- One of a pair of cabinet doors. It shuts first, and a latch on the second door then holds both.
- Datum: the line where the doors meet is x = 0, the hinge side positive; the door's middle is y = 0; the outer face is z = 0, inward positive.
- Hinge: 8 mm pivots along y, at x = 407, z = 12.7, between collars 870 mm apart. Opens 105°.
- The opening's side edge is at x = 423.5. Shut, the door lands on lips at z = 25.4 along both ends of the opening; they reach in to y = ±431 and stop at x = 398.
- The second door is 2.28 mm thick, flush with this one, and ends at x = -1.5.
- Its catch, 13 mm wide, reaches to x = -5 behind it. Released, it stands at y = -4 and must pass this door; latched, it has moved 14 mm to y = -18 and must hold it.
- A push of 100 N on the open edge puts 1.4 kN on each pivot.
- Indoors, painted to match. The cabinet holds 480 V, and the door is earthed through its pivots. 2,000 a year.

I bend the door from one 2.28 mm sheet as a shallow pan, 868 mm long, which leaves 2 mm of end play between the collars. Flanges 25.4 mm deep on three sides stiffen it, and the two at the ends land on the lips. The end flanges run on past the hinge line and carry the pivots in 8.4 mm holes; 1.4 kN on 8 × 2.28 mm is 77 MPa. These holes are masked from the paint, so that the pivots earth the door.

The fourth edge is joggled inward by 2.58 mm, one thickness and 0.3 mm of play, so that it lies behind the other door with both faces flush. The lip reaches x = -12, an overlap of 10.5 mm. A notch 22 mm long and 9 deep, centred at y = -4, lets the released catch through. Moved 14 mm, the catch has 9.5 of its 13 mm behind solid lip.

Laser and brake suit 2,000 a year. The joggle is bent first, while the sheet is still flat.

The model, in FreeCAD:

```python
"""Plain door. Its joggled lip lies behind the latch door; the released catch passes the notch."""

import math

import FreeCAD as App
import Part
from FreeCAD import Vector

GA13 = 2.28
RELIEF = 0.5  # corner notches reach this far past a bend
FRONT_T, FRONT_BEND = GA13, 1.5  # sheet and inner bend radius
FRONT_R = FRONT_BEND + FRONT_T
FRONT_NOTCH = FRONT_R + RELIEF
OPENING_Y = 439
PIVOT_X, PIVOT_IN, PIVOT_D = 407, 12.7, 8
COLLAR_H = 4
DOOR_FLOAT = 2
DOOR_W, DOOR_Y, DOOR_DEPTH = 418.5, OPENING_Y - COLLAR_H - DOOR_FLOAT / 2, 25.4
JOGGLE = FRONT_T + 0.3
JOGGLE_RUN, OVERLAP = 9, 12
FLANGE_CORNER, HEEL_CUT, MITRE_L = 6, 10, 20
NOTCH_W, NOTCH_DEPTH = 22, 9
HANGING_HOLE, HANGING_HOLE_Y, HANGING_HOLE_Z = 8, 406, 14
PIVOT_PLAY = 0.4
LATCH_Y = 4


def across(axis, at, u, v):
    """A point on the plane square to an axis: y and z for "x", x and z for "y"."""
    return Vector(at, u, v) if axis == "x" else Vector(u, at, v)


def outline(axis, at, corners):
    """A closed face; a corner's third number is its radius."""
    points = [across(axis, at, *corner[:2]) for corner in corners]
    edges, ends = [], []
    for i, (p, corner) in enumerate(zip(points, corners)):
        if len(corner) == 2:
            ends.append((p, p))
            continue
        radius = corner[2]
        a = (points[i - 1] - p).normalize()
        b = (points[(i + 1) % len(points)] - p).normalize()
        half = a.getAngle(b) / 2
        reach = radius / math.tan(half)
        middle = p + (a + b).normalize() * (radius / math.sin(half) - radius)
        ends.append((p + a * reach, p + b * reach))
        edges.append(Part.Arc(p + a * reach, middle, p + b * reach).toShape())
    for (_, a), (b, _) in zip(ends, ends[1:] + ends[:1]):
        edges.append(Part.LineSegment(a, b).toShape())
    return Part.Face(Part.Wire(Part.sortEdges(edges)[0]))


def prism(axis, start, end, corners):
    """Extrudes an outline along an axis."""
    return outline(axis, start, corners).extrude(across(axis, end - start, 0, 0))


def fold(axis, start, end, line, t, radius):
    """Sheet that is bent about an axis. The line follows one face, with the metal on its left."""
    points = [Vector(u, v, 0) for u, v in line]
    ways = [(b - a).normalize() for a, b in zip(points, points[1:])]
    face, back = [], []
    for p, before, after in zip(points, ways[:1] + ways, ways + ways[-1:]):
        q = p + Vector(0, 0, 1).cross(before + after) * (t / (1 + before.dot(after)))
        turn = before.cross(after).z
        radii = ([radius + t], [radius]) if turn > 0 else ([radius], [radius + t]) if turn < 0 else ([], [])
        face.append((p.x, p.y, *radii[0]))
        back.append((q.x, q.y, *radii[1]))
    return prism(axis, start, end, face + back[::-1])


def door_pan(meeting_edge, flange_start):
    """A door's face with its hinge flange and two end flanges, whose heels run on past the pivots."""
    x, y, heel = DOOR_W - FRONT_NOTCH, DOOR_Y - FRONT_NOTCH, DOOR_W - FRONT_T
    face = fold("y", -y, y, [*meeting_edge, (DOOR_W, 0), (DOOR_W, DOOR_DEPTH)], FRONT_T, FRONT_BEND)
    ends = fold("x", flange_start, x, [(-DOOR_Y, DOOR_DEPTH), (-DOOR_Y, 0), (DOOR_Y, 0), (DOOR_Y, DOOR_DEPTH)], FRONT_T, FRONT_BEND)
    pan = face.fuse(ends).removeSplitter()
    corners = [
        e for e in pan.Edges
        if abs(e.CenterOfMass.x - flange_start) < 0.001 and abs(e.CenterOfMass.z - DOOR_DEPTH) < 0.001
    ]
    pan = pan.makeFillet(FLANGE_CORNER, corners)

    heels = [
        Part.makeBox(heel - PIVOT_X, FRONT_T, DOOR_DEPTH - FRONT_NOTCH, Vector(PIVOT_X, side, FRONT_NOTCH))
        for side in (-DOOR_Y, DOOR_Y - FRONT_T)
    ]
    pan = pan.fuse(heels).removeSplitter()

    cuts = [
        prism("y", -DOOR_Y, DOOR_Y, [(heel, DOOR_DEPTH - HEEL_CUT), (heel - HEEL_CUT, DOOR_DEPTH), (heel, DOOR_DEPTH)]),
        Part.makeCylinder((PIVOT_D + PIVOT_PLAY) / 2, 2 * DOOR_Y, Vector(PIVOT_X, -DOOR_Y, PIVOT_IN), Vector(0, 1, 0)),
    ]
    for i in (-1, 1):
        cuts.append(prism("x", heel, DOOR_W, [(i * y, PIVOT_IN), (i * y, DOOR_DEPTH), (i * (y - MITRE_L), DOOR_DEPTH)]))
        cuts.append(Part.makeCylinder(HANGING_HOLE / 2, FRONT_T, Vector(heel, i * HANGING_HOLE_Y, HANGING_HOLE_Z), Vector(1, 0, 0)))
    for cut in cuts:
        pan = pan.cut(cut)
    return pan


door = door_pan([(-OVERLAP, JOGGLE), (0, JOGGLE), (JOGGLE_RUN, 0)], JOGGLE_RUN + 1)
notch = Part.makeBox(
    2 * NOTCH_DEPTH, NOTCH_W, FRONT_T, Vector(-OVERLAP - NOTCH_DEPTH, -LATCH_Y - NOTCH_W / 2, JOGGLE)
)

result = door.cut(notch).removeSplitter()
Part.show(result)
```
